Two AA cells feed a small car from a holder taped on its circuit board; 100,000 are needed a year. Datum: centre of the underside, x across the cells, y along them, z up.

- Cells: LR6, 13.7 to 14.5 across, up to 50.5 long, side by side, opposite ways round, pushed in and pulled out by children from above.
- Contacts: riveted at x ±7.25, z 8.15 in both end walls, with 3 mm shanks and rims 4.2 across outside. Spring, strips and domed contact need 3.5 beyond a 50.3 cell. The springs press with up to 5.7 N.
- At +y the rivets hold a link strip, 21.5 x 7 x 0.2. At −y they hold two tags whose tails end at x ±3.2, z 3.7, where 1.2 mm leads go out. The tags must not turn.
- Tape: 31 x 44 underneath.
- Room: 35 x 57.2 on the board, which is its full width there.

Clips, seats and lead outlets in one piece mean a moulding: ABS, 56 x 31.2 and 14.4 high over its clips, with 1.1 mm walls and a 1 mm floor. The bays are 14.5 apart, the thickest cell's diameter, and 53.8 long, which is the cell plus its contacts.

Four curved wings, each 14 long, reach 50° over the cells. They overhang the bay by 7.25 x (1 − cos 50°) = 2.6 mm, enough to catch a 13.7 cell. Windows in the floor beneath them do two jobs: mould steel rises through them to form the wings, and the wall can give when a thick cell goes in.

Steps 0.4 deep on the end walls are notched to the outline of the strips, so a pull on a lead cannot turn its tag. Above each plus contact a ramp 0.2 high lifts the cell's nub over the edge of the strip. Two 1.6 mm holes let the leads out. The rivet rims sit in shallow recesses outside. The floor also has two 2.2 mm holes.

Without marks, nothing would show a child which way round each cell goes, and two cells put in backwards feed the car's circuit in reverse. So the floor has a + and a − near the ends of each bay, 5 mm across: the + lies at −y in the bay at +x, and at +y in the other. They are sunk 0.3, because raised ones would lift the cells, and leave 0.7 mm of floor.

CAD program (CadQuery, mm):

```python
"""Holder."""

import math
import cadquery as cq

SIDES = (-1, 1)
DRAFT = 1
SLIGHT_DRAFT = 0.6  # in the bay, in the windows and on the outer sides below the cells' axes
CELL_D = 14.3
CELL_PITCH = 14.5  # the largest IEC LR6 cell
HOLDER_L = 56
HOLDER_H = 13
HOLDER_WALL, HOLDER_FLOOR, HOLDER_R, HOLDER_EDGE = 1.1, 1, 4.5, 0.5
HOLDER_W = 2 * (CELL_PITCH + HOLDER_WALL)
CELL_Z = HOLDER_FLOOR + CELL_D / 2
WING_FROM, WING_TO, WING_ANGLE, WING_TIP = 10, 24, 50, 0.9  # they catch the thinnest LR6 cell, 13.7; the thickest spreads them 1.8, with 19 N
WING_WINDOW = 2.8  # in the floor under each wing, so that the wall gives with it
RIB_H = 3.5
OUTLET_X, OUTLET_Z, OUTLET_D = 3.2, 3.7, 1.6
END_WALL = HOLDER_L / 2 - HOLDER_WALL
EYELET_HOLE = 3.1
EYELET_RIM = 4.2
EYELET_SINK = 0.2
STRIP_T, STRIP_W = 0.2, 7
TAIL_L = math.hypot(CELL_PITCH / 2 - OUTLET_X, CELL_Z - OUTLET_Z)
TAIL_ANGLE = math.degrees(math.atan2(CELL_Z - OUTLET_Z, CELL_PITCH / 2 - OUTLET_X))
TAIL_W = 3.6
CRADLE_W, CRADLE_T, CRADLE_PLAY = 24, 0.4, 0.1  # steps on the end walls that carry the strips and keep the tags from turning
RAMP_W, RAMP_H, RAMP_Z = 3, STRIP_T, 12  # above each plus contact: it lifts the cell's nub over the strip's edge
MARK_L, MARK_W, MARK_SINK, MARK_Y = 5, 1, 0.3, 20  # + and - in the floor, sunk so that the cells lie flat


def in_row(count, pitch, y=0):
    return [((k - (count - 1) / 2) * pitch, y) for k in range(count)]


def polar(radius, angle, about=(0, 0)):
    return (about[0] + radius * math.cos(math.radians(angle)), about[1] + radius * math.sin(math.radians(angle)))


def lean(height, draft=DRAFT):
    return height * math.tan(math.radians(draft))


PLUS_ENDS = [(side, -side * CELL_PITCH / 2) for side in SIDES]
TAG_TAPER = math.asin((STRIP_W - TAIL_W) / 2 / TAIL_L)
TAG_ENDS = [(x, STRIP_W / 2 / math.cos(TAG_TAPER) - x * math.tan(TAG_TAPER), width / 2 - 0.1) for x, width in ((-STRIP_W / 2, STRIP_W), (TAIL_L + TAIL_W / 2, TAIL_W))]
TAG_OUTLINE = [(x, -y, radius) for x, y, radius in TAG_ENDS] + TAG_ENDS[::-1]
LINK_OUTLINE = [(x * (CELL_PITCH + STRIP_W) / 2, y * STRIP_W / 2, 3) for x, y in ((-1, -1), (1, -1), (1, 1), (-1, 1))]


def strip_blank(outline, grow):
    """A strip's outline, grown all round, as an upright block about its rivet."""
    blank = (
        cq.Workplane("XZ")
        .polyline([(x, z) for x, z, _ in outline])
        .close()
        .offset2D(grow, "intersection")
        .extrude(HOLDER_WALL, both=True)
    )
    for x, z, radius in outline:
        blank = blank.edges(cq.selectors.NearestToPointSelector((x, 0, z))).fillet(radius + grow)
    return blank


def wing(side, start):
    """One of the four curved clips that keep the cells down."""
    centre, seat = (side * CELL_PITCH / 2, CELL_Z), CELL_PITCH / 2
    angles = [90 - side * (90 - a) for a in (0, WING_ANGLE / 2, WING_ANGLE)]
    inner = [polar(seat, a, centre) for a in angles]
    outer = [polar(seat + wall, a, centre) for a, wall in zip(angles, (HOLDER_WALL, (HOLDER_WALL + WING_TIP) / 2, WING_TIP))]
    clip = (
        cq.Workplane("XZ", origin=(0, start, 0))
        .moveTo(*inner[0])
        .threePointArc(inner[1], inner[2])
        .lineTo(*outer[2])
        .threePointArc(outer[1], outer[0])
        .close()
        .extrude(WING_FROM - WING_TO)
    )
    drafted = (
        cq.Workplane("XY", origin=(0, start + (WING_TO - WING_FROM) / 2, CELL_Z))
        .rect(2 * HOLDER_W, WING_TO - WING_FROM)
        .extrude(CELL_D / 2, taper=2 * DRAFT)
    )
    return clip.intersect(drafted)


def wing_window(side, start):
    """The way of the steel that rises through the floor to form a wing's underside."""
    spread = 2 * lean(CELL_Z, SLIGHT_DRAFT)
    return (
        cq.Workplane("XY", origin=(side * (CELL_PITCH - WING_WINDOW / 2), start + (WING_TO - WING_FROM) / 2, 0))
        .rect(WING_WINDOW + spread, WING_TO - WING_FROM + spread)
        .workplane(offset=CELL_Z)
        .rect(WING_WINDOW, WING_TO - WING_FROM)
        .loft(ruled=True)
    )


def wall_face(z):
    """The inside of an end wall at that height, with its draft."""
    return END_WALL + lean(z - CELL_Z, SLIGHT_DRAFT)


def holder_room(inset=0.0):
    return (
        cq.Workplane("XY", origin=(0, 0, CELL_Z))
        .workplane(invert=True)
        .rect(2 * CELL_PITCH, 2 * (END_WALL - inset))
        .extrude(CELL_Z - HOLDER_FLOOR, taper=SLIGHT_DRAFT)
    )


def cradle(side, height, outline, places):
    """A step at the foot of an end wall, notched for the strips that lie at those places: x, and the turn about their rivet."""
    step = cq.Workplane("XY", origin=(0, side * END_WALL, HOLDER_FLOOR)).box(
        CRADLE_W, HOLDER_WALL, height - HOLDER_FLOOR, centered=(True, True, False)
    )
    for x, turn in places:
        strip = strip_blank(outline, CRADLE_PLAY).rotate((0, 0, 0), (0, -1, 0), turn)
        step = step.cut(strip.translate((x, side * END_WALL, CELL_Z)))
    return step.cut(holder_room(CRADLE_T))


def ramp(side, x):
    foot = RAMP_Z - RAMP_H
    corners = [(wall_face(HOLDER_H), HOLDER_H), (wall_face(RAMP_Z) - RAMP_H, RAMP_Z), (wall_face(foot), foot), (END_WALL + HOLDER_WALL / 2, RAMP_Z)]
    return (
        cq.Workplane("YZ", origin=(x, 0, 0))
        .polyline([(side * y, z) for y, z in corners])
        .close()
        .extrude(RAMP_W / 2, both=True)
    )


def holder_end_holes(side):
    """The pins of one side core: eyelet holes with their recesses and, at -y, the outlets for the leads."""
    depth = HOLDER_WALL + 0.1
    profile = [
        (0, 0),
        (EYELET_RIM / 2 + 0.3, 0),
        (EYELET_RIM / 2 + 0.1, EYELET_SINK),
        (EYELET_HOLE / 2, EYELET_SINK),
        (EYELET_HOLE / 2, depth),
        (0, depth),
    ]
    pin = (
        cq.Workplane("XY")
        .polyline([(r, -side * y) for r, y in profile])
        .close()
        .revolve(360, (0, 0), (0, 1))
    )
    left, right = [pin.translate((x, side * HOLDER_L / 2, z)) for x, z in in_row(2, CELL_PITCH, CELL_Z)]
    pins = left.union(right)
    if side < 0:
        outlets = (
            cq.Workplane("XZ", origin=(0, -HOLDER_L / 2, 0))
            .pushPoints(in_row(2, 2 * OUTLET_X, OUTLET_Z))
            .circle(OUTLET_D / 2)
            .extrude(-depth)
        )
        pins = pins.union(outlets)
    return pins


foot, top = HOLDER_W / 2 - lean(CELL_Z, SLIGHT_DRAFT), HOLDER_W / 2 - lean(HOLDER_H - CELL_Z)
half = [(foot, 0), (HOLDER_W / 2, CELL_Z), (top, HOLDER_H)]
rise = wall_face(2 * CELL_Z)
holder = (
    cq.Workplane("XZ")
    .polyline(half + [(-x, z) for x, z in half[::-1]])
    .close()
    .extrude(HOLDER_L / 2, both=True)
    .edges("|Y and >Z")
    .fillet(HOLDER_R)
    .faces("<Y or >Y")
    .edges()
    .fillet(HOLDER_EDGE)
    .cut(holder_room())
)
above = (
    cq.Workplane("YZ")
    .polyline([(-END_WALL, CELL_Z), (END_WALL, CELL_Z), (rise, 2 * CELL_Z), (-rise, 2 * CELL_Z)])
    .close()
    .extrude(HOLDER_W, both=True)
)
rib = (  # rib between the cells
    cq.Workplane("XZ")
    .polyline([(-0.6, HOLDER_FLOOR), (0.6, HOLDER_FLOOR), (0.5, RIB_H), (-0.5, RIB_H)])
    .close()
    .extrude(END_WALL + 0.1, both=True)
)
holder = holder.cut(above).union(rib)
holder = holder.union(cradle(-1, OUTLET_Z, TAG_OUTLINE, [(CELL_PITCH / 2, 180 + TAIL_ANGLE), (-CELL_PITCH / 2, -TAIL_ANGLE)]))
holder = holder.union(cradle(1, CELL_Z - STRIP_W / 4, LINK_OUTLINE, [(0, 0)]))
mark_plane = cq.Workplane("XY", origin=(0, 0, HOLDER_FLOOR - MARK_SINK))
for side, x in PLUS_ENDS:
    holder = holder.union(ramp(side, x))
    # the bar of both marks
    holder = holder.cut(
        mark_plane.pushPoints([(x, end * MARK_Y) for end in SIDES]).box(MARK_L, MARK_W, MARK_SINK, centered=(True, True, False))
    )
    # makes the + at the plus contact
    holder = holder.cut(
        mark_plane.pushPoints([(x, side * MARK_Y)]).box(MARK_W, MARK_L, MARK_SINK, centered=(True, True, False))
    )
for side in SIDES:
    for start in (-WING_TO, WING_FROM):
        holder = holder.cut(wing_window(side, start)).union(wing(side, start))
    holder = holder.cut(holder_end_holes(side))
# unused screw holes
holder = holder.cut(cq.Workplane("XY").pushPoints(in_row(2, CELL_PITCH)).circle(1.1).extrude(HOLDER_FLOOR))

result = holder
```
